On top of a robot's inner arm, next to the elbow, a 24 mm hole lets a fitter look at the cables inside. It needs a removable cover. Measured from the elbow axis back toward the shoulder, the hole's centre is at 97 mm and 10 mm to one side. Three M4 threads stand at 117 mm on the centre line and at 86 mm, 32 mm to either side. A round boss of 79 mm radius rises round the elbow axis. Two crash-stop blocks, 10 mm high, begin at 133 mm and 18.5 mm to either side with an end of 12 mm radius, and run 20 mm wide to 113 mm and 47 mm. The cover keeps dust out and bears no load. 400 a year.

With only dust to keep out, 1.5 mm DC01 sheet is enough. The part is laser-cut flat and painted with the arm.

A plain disc big enough for hole and screws would run into the elbow's boss. So I take a 78 mm disc, centred 84 mm from the elbow axis, which stays just over 1 mm clear of the stop blocks, and cut it back to a radius of 80.5 mm about that axis. The hollow edge follows the boss at 1.5 mm and still overlaps the hole by 5 mm at the closest point. The two tips that this leaves are rounded to 3 mm, so they don't catch a sleeve or chip the paint.

Three 4.5 mm holes take button screws. At least 6 mm of sheet lies between their centres and the edge.

CAD program (FreeCAD, mm):

```python
"""Inspection lid. x runs from the shoulder's axis toward the elbow's, which stands at x = 350; z is up from the lid's underside."""

import FreeCAD as App
import Part
from FreeCAD import Vector

CLEAR = {3: 3.4, 4: 4.5, 5: 5.5, 6: 6.6, 8: 9}  # ISO 273 clearance holes

INNER_LENGTH = 350
LID_SHEET = 1.5
ELBOW_BOSS = 158
SPY_LID_X = 266
SPY_LID = 78
SPY_TAPS = [(233, 0), (264, 32), (264, -32)]


def disc(d, x, y):
    return Part.makeCylinder(d / 2, LID_SHEET, Vector(x, y, 0))


lid = disc(SPY_LID, SPY_LID_X, 0)
lid = lid.cut([disc(CLEAR[4], x, y) for x, y in SPY_TAPS])
lid = lid.cut(disc(ELBOW_BOSS + 3, INNER_LENGTH, 0))

# the two upright edges where the elbow's cut meets the rim
corners = [e for e in lid.Edges if isinstance(e.Curve, Part.Line) and e.CenterOfMass.x > SPY_LID_X + 10]
lid = lid.makeFillet(3, corners)

result = lid
Part.show(result)
```
